Purpose: keep glue drips and dust off the rail and belt inside a horizontal beam, while a carriage runs along it. The cover carries no load.

Measure depth forward from the beam's back, height from its centreline and length from mid-span.

- Two columns, inner faces at ±330 and outer faces at ±357, offer flat seats at depth 54. Their M4 threads lie at length ±349, height ±21.5.
- The carriage passes behind the cover. Its screw heads reach depth 53.5. Beside its ears it rises from depth 52 at height 34.5 to depth 55.5 at height 38, on each side.
- Two carriage ears pass above and below, from height 38 to 47 on each side, and carry a head whose back starts at depth 67.
- Just inside each column, between length 313 and 329, stands an end stop. It too reaches depth 54, up to height 26.5 on each side. The stops' bumpers reach depth 54.5, within 7.5 mm of the centreline.

Nothing can support the cover between the end stops. Hands touch its ends. The machine's vertical axis needs a 291 mm cover with the same gaps, so common stock is welcome. Yearly need: 300 of the long one.

A cover that spans some 630 mm unsupported wants ribs along its length, and two covers can share them. An extrusion in 6063-T6 gives both; folded sheet would need separate spacers under the screws.

The section is 74 mm wide, which leaves 1 mm to each ear. Its face lies at depth 63, 4 mm behind the head. The face is 2.5 mm thick, and four 2 mm ribs reach back to depth 54. They run in pairs, 3.6 mm to each side of the screw lines, so each M4 screw draws the ribs on to the column and doesn't dish the face. The skirts slope at the front edges and stop at depth 56.5, clear of the carriage.

I saw it to 710 mm, which ends 2 mm inside the columns' outer faces, and drill four 4.5 mm holes in a jig. The die rounds the long open edges to 0.4 mm; the sawn ends get a 0.3 mm chamfer on the router. Anodising finishes it.

The model, in build123d:

```python
"""X cover. Here z is the depth from the beam's back, y the length from mid-span, and x the height from the centreline, pointing down."""

from math import radians, tan
from typing import NamedTuple
from build123d import *

RIGHT = (1, 0, 0)
REAR = (0, 1, 0)
DOWN = (0, 0, -1)
BOTH = (-1, 1)
UNDER = (Align.CENTER, Align.CENTER, Align.MAX)
G18, G14 = 9.73, 13.16  # ISO 228 pipe threads G1/8 and G1/4
PITCH = {3: 0.5, 4: 0.7, 5: 0.8, 6: 1, 8: 1.25, G18: 0.907, G14: 1.337}
CLEARANCE = {3: 3.4, 4: 4.5, 5: 5.5, 6: 6.6, 8: 9}
REAM_LEAD = 0.5
DIE_CORNER = 0.4
GROOVE_MOUTH = 2
X_COVER_HALF = 355
X_COVER_FIX = 349
COVER_HALF, COVER_SEAT, COVER_FACE, COVER_FIX = 37, 54, 63, 21.5
COVER_INSIDE, COVER_SKIRT, COVER_SLOPE = 60.5, [(35, 56.5), (COVER_HALF, 56.5)], [(COVER_HALF, 58.5), (30, COVER_FACE)]
COVER_GROOVES, COVER_GROOVE_DEPTH = [4.5 * k for k in range(-2, 3)], 0.5
COVER_RIBS, RIB_THICK = [a * COVER_FIX + b * 3.6 for a in BOTH for b in BOTH], 2


class Holes(NamedTuple):
    """Like holes: where their mouths lie, the way in, and the depth of the full diameter or of the thread."""
    points: list
    along: tuple
    d: float
    depth: float
    through: bool = True
    tap: float = 0
    sink: float = 0
    bore: tuple = None
    reamed: bool = False

    @property
    def drilled(self):
        return self.depth + (0 if self.through else 3 * PITCH[self.tap] if self.tap else REAM_LEAD * self.reamed)

    @property
    def drill_d(self):
        """What the drill makes, ahead of a reamer; over 13, drills come in half millimetres."""
        return self.d if not self.reamed else round(self.d - 0.2, 1) if self.d < 13 else round(self.d) - 0.5

    def seats(self, lift=0):
        """A place at each mouth, lifted out of the hole by so much, with z pointing out."""
        out = -Vector(self.along)
        across = RIGHT if abs(out.X) < 0.5 else REAR
        return [Plane(Vector(point) + out * lift, x_dir=across, z_dir=out).location for point in self.points]

    def exits(self, lift=0):
        """The same at the far end of each hole."""
        return [seat * Rot(180, 0, 0) for seat in self.seats(-self.depth - lift)]


def clear(size, depth, along, points):
    return Holes(points, along, CLEARANCE[size], depth)


def corners(pitches, x=0, y=0, z=0):
    return [(x + a * pitches[0] / 2, y + b * pitches[1] / 2, z) for a in BOTH for b in BOTH]


X_COVER_HOLES = clear(4, 2.5, DOWN, corners((2 * COVER_FIX, 2 * X_COVER_FIX), z=COVER_FACE))


def half_section(*points):
    """A sketch to revolve about z, from (radius, z) points."""
    with BuildSketch(Plane.XZ) as half:
        Polygon(*points, align=None)
    return half.sketch


def hole_form(holes):
    """The room that drill, tap and counterbore leave, with its mouth at the origin."""
    r = holes.drill_d / 2
    with BuildPart() as form:
        Cylinder((holes.tap or holes.d) / 2, holes.depth + 0.01 * holes.through, align=UNDER)
        if not holes.through:
            revolve(half_section((0, 0), (0, -holes.drilled - r * tan(radians(31))), (r, -holes.drilled), (r, 0)), Axis.Z)
        if holes.sink:
            Cone(r, holes.sink / 2, holes.sink / 2 - r, align=UNDER)
        if holes.bore:
            Cylinder(holes.bore[0] / 2, holes.bore[1], align=UNDER)
    return form.part


def drill(*sets):
    """Cuts sets of holes in the piece that is being built."""
    for holes in sets:
        form = hole_form(holes)
        add([seat * form for seat in holes.seats()], mode=Mode.SUBTRACT)


def strip(x, y, mode=Mode.ADD):
    """A rectangle between two values of x and of y in the sketch that is being drawn."""
    Polygon((x[0], y[0]), (x[1], y[0]), (x[1], y[1]), (x[0], y[1]), align=None, mode=mode)


def both_halves(points, x=0, y=0):
    """An outline from its right half, shifted by x and y."""
    return [(x + a, y + b) for a, b in points] + [(x - a, y + b) for a, b in reversed(points)]


def round_tips(section, points):
    """Gives the die's least radius to these corners of the section that is being drawn."""
    fillet([section.vertices().sort_by_distance(point)[0] for point in points], DIE_CORNER)


def extrude_y(section, span):
    """Extrudes a section in (x, z) between two values of y."""
    extrude(Plane.XZ.offset(-span[0]) * section, span[1] - span[0], dir=REAR)


def cover_section():
    """The ribbed section, which the vertical axis's cover shares."""
    with BuildSketch() as section:
        Polygon(*both_halves([(29.5, COVER_INSIDE), (35, 57), *COVER_SKIRT, *COVER_SLOPE]), align=None)
        for x in COVER_RIBS:
            strip((x - RIB_THICK / 2, x + RIB_THICK / 2), (COVER_SEAT, COVER_INSIDE + 0.5))
        with Locations([(x, COVER_FACE) for x in COVER_GROOVES]):
            Rectangle(GROOVE_MOUTH, 2 * COVER_GROOVE_DEPTH, mode=Mode.SUBTRACT)
        round_tips(section, both_halves(COVER_SKIRT) + [(x + s * GROOVE_MOUTH / 2, COVER_FACE) for x in COVER_GROOVES for s in BOTH])
    return section.sketch


with BuildPart() as cover:
    extrude_y(cover_section(), (-X_COVER_HALF, X_COVER_HALF))
    drill(X_COVER_HOLES)

result = cover.part
```
